- End stop for a robot arm's sliding beam. It keeps the beam from running out of its guides at full reach.
- The beam's tail is 30 mm wide and 20 mm high, with two M5 threads 6.5 mm left and right of its centre.
- A rubber buffer, 8 mm across and 3 mm thick, sits on the fixed carriage, 36 mm to the right of the beam's centre and at the same height.
- A rail passes 5 mm below the beam, and the stop travels over it.
- The motor can push with 185 N. In a fault, 7 kg may arrive at 0.5 m/s.
- The beam is put in head last, so the stop has to go on afterwards.
- Used outdoors; 20 a year.

A flat plate screwed to the tail after the beam is in its guides does the job. It is 56 × 20 × 10 mm, laser-cut from 6061-T6.

It begins level with the beam's left side and ends 41 mm right of its centre, 1 mm past the buffer's edge. Its height equals the beam's, so the 5 mm over the rail is kept. Two 5.5 mm holes take M5 × 20 screws, which reach 10 mm into the beam.

The buffer pushes the plate away from the beam, 29.5 mm outside the nearer screw. At the motor's 185 N the stress at that screw's hole is 185 × 29.5 / 242 mm³ = 23 MPa.

A full-speed hit brings 0.9 J. Spread over 1.5 mm of rubber, that averages about 580 N, and with the motor still pushing the plate sees some 94 MPa. The peak may be twice that, about 190 MPa, below the yield of about 276 MPa. This hit sets the thickness: in a 6 mm plate the same peak would give 2 × 94 × (10 / 6)² = about 520 MPa, and probably bend it. The hit still has to be tested. A bent plate is quickly replaced.

The part in FreeCAD (millimetres):

```python
"""Beam stop."""

import FreeCAD as App
import Part
from FreeCAD import Vector

CLEAR = {3: 3.4, 4: 4.5, 5: 5.5, 6: 6.6, 8: 9, 10: 11}
MODULE = 1
REACH_MOTOR_AT = (-8, 62)  # x and z
REACH_PINION_N = 30
REACH_PINION_R = MODULE * REACH_PINION_N / 2
REACH_W = 30
REACH_H = 20
REACH_END_SCREWS = (-6.5, 6.5)
REACH_RACK = 12
REACH_X = REACH_MOTOR_AT[0] - REACH_PINION_R - (REACH_RACK - MODULE) - REACH_W / 2
BEAM_STOP_T, BEAM_STOP_X = 10, -13  # a plate on the beam's tail meets a buffer here

REACH_END_HOLES = [Vector(x, 0, 0) for x in REACH_END_SCREWS]

far, h = BEAM_STOP_X + 5 - REACH_X, REACH_H / 2
stop = Part.makeBox(far + REACH_W / 2, 2 * h, BEAM_STOP_T, Vector(-REACH_W / 2, -h, 0))
stop = stop.makeFillet(2, [e for e in stop.Edges if e.BoundBox.ZLength > BEAM_STOP_T / 2])
stop = stop.cut([Part.makeCylinder(CLEAR[5] / 2, BEAM_STOP_T, p) for p in REACH_END_HOLES])

result = stop
Part.show(result)
```
